Outside a check valve, a lever turns a spring's pull into torque that shuts the disc. Datum: the shaft's outer end, on its axis, with the disc on its seat.

- Shaft: 13.9 mm, with an upright 4.1 mm cross hole 16 mm in from its end, for an M4 x 35 bolt with 21 mm of plain shank
- A pipe flange's rim begins 28 mm in from the shaft's end
- Spring: 2.5 mm wire hooks, 95.5 mm long unloaded, 30 N initial tension, 1.47 N/mm
- Spring's lower anchor: 9 mm in, 33.6 mm toward the outlet, 151 mm below the axis
- The shaft rests 6 degrees past the seated position, and turns 55 degrees from there to open
- Closing torque: 1.4 N m or more everywhere; the anchor can move, and the pull may reach 144 N
- Must accept a hand lever's 8 mm pin; 57 mm of room beyond the shaft
- Outdoors; 600 a year

Torque at rest decides the arm. It is 46 mm long and points 43 degrees below level, toward the outlet. At rest it hangs 6 degrees lower, and the spring pulls 60 N at 29 mm from the axis: 1.7 N m. Opening lifts the arm to just above level, so the pull grows, the leverage rises to about 45 mm and the spring's line never crosses the shaft.

Hub and arm are one steel investment casting, painted. At its root the 6 x 9 mm arm bends at about 59 MPa under 144 N. A 4.5 mm hole at its tip takes the hook.

The hub is 25 mm across, so the bolt's plain shank lies in both shear planes. The 14 mm bore is 30 mm deep and leaves 3 mm beyond the shaft's end. The hub runs on, solid, to a length of 58 mm; 47 mm from its inner end, an 8 mm cross hole takes the hand lever's pin clear of the shaft.

The part in CadQuery (millimetres):

```python
"""Spring lever, as it stands with the disc on its seat.

The origin is on the shaft's axis at the hub's inner end, 27 mm in from the shaft's outer end.
x runs outward along the shaft, -y toward the outlet and z up.
"""

from math import cos, radians, sin
import cadquery as cq

SHAFT_D = 14
LEVER_D = 25
LEVER_LENGTH = 58
LEVER_ROUND = 1
CRANK_FILLET = 2
LEVER_BORE_DEPTH = 30
CROSS_AT = 11
CROSS_HOLE = 4.1
HANDLE_AT = 47
HANDLE_HOLE = 8
CRANK_AT, CRANK_R, CRANK_DROP, CRANK_THICK, CRANK_WIDTH, CRANK_HOLE = 18, 46, 43, 6, 9, 4.5
CRANK_TIP = (-CRANK_R * cos(radians(CRANK_DROP)), -CRANK_R * sin(radians(CRANK_DROP)))


def cast_lever():
    crank = (
        cq.Workplane("YZ", origin=(CRANK_AT - CRANK_THICK / 2, 0, 0))
        .center(CRANK_TIP[0] / 2, CRANK_TIP[1] / 2)
        .slot2D(CRANK_R + CRANK_WIDTH, CRANK_WIDTH, CRANK_DROP)
        .extrude(CRANK_THICK)
        .faces("|X")
        .edges()
        .fillet(LEVER_ROUND)
    )
    lever = (
        cq.Workplane("YZ")
        .circle(LEVER_D / 2)
        .extrude(LEVER_LENGTH)
        .faces("|X")
        .edges()
        .fillet(LEVER_ROUND)
        .union(crank)
    )
    # the seam where the crank meets the barrel
    seam = cq.selectors.BoxSelector(
        (CRANK_AT - CRANK_THICK, -LEVER_D / 2, -LEVER_D / 2),
        (CRANK_AT + CRANK_THICK, LEVER_D / 2, LEVER_D / 2),
    )
    return lever.edges(seam).fillet(CRANK_FILLET)


result = (
    cast_lever()
    .copyWorkplane(cq.Workplane("YZ"))
    .circle(SHAFT_D / 2)
    .extrude(LEVER_BORE_DEPTH, combine="cut")
    .copyWorkplane(cq.Workplane("YZ"))
    .moveTo(*CRANK_TIP)
    .circle(CRANK_HOLE / 2)
    .extrude(LEVER_LENGTH, combine="cut")
    .copyWorkplane(cq.Workplane("XY"))
    .moveTo(CROSS_AT, 0)
    .circle(CROSS_HOLE / 2)
    .extrude(LEVER_D, combine="cut", both=True)
    .copyWorkplane(cq.Workplane("XZ"))  # for the pin of a hand lever
    .moveTo(HANDLE_AT, 0)
    .circle(HANDLE_HOLE / 2)
    .extrude(LEVER_D, combine="cut", both=True)
)
```
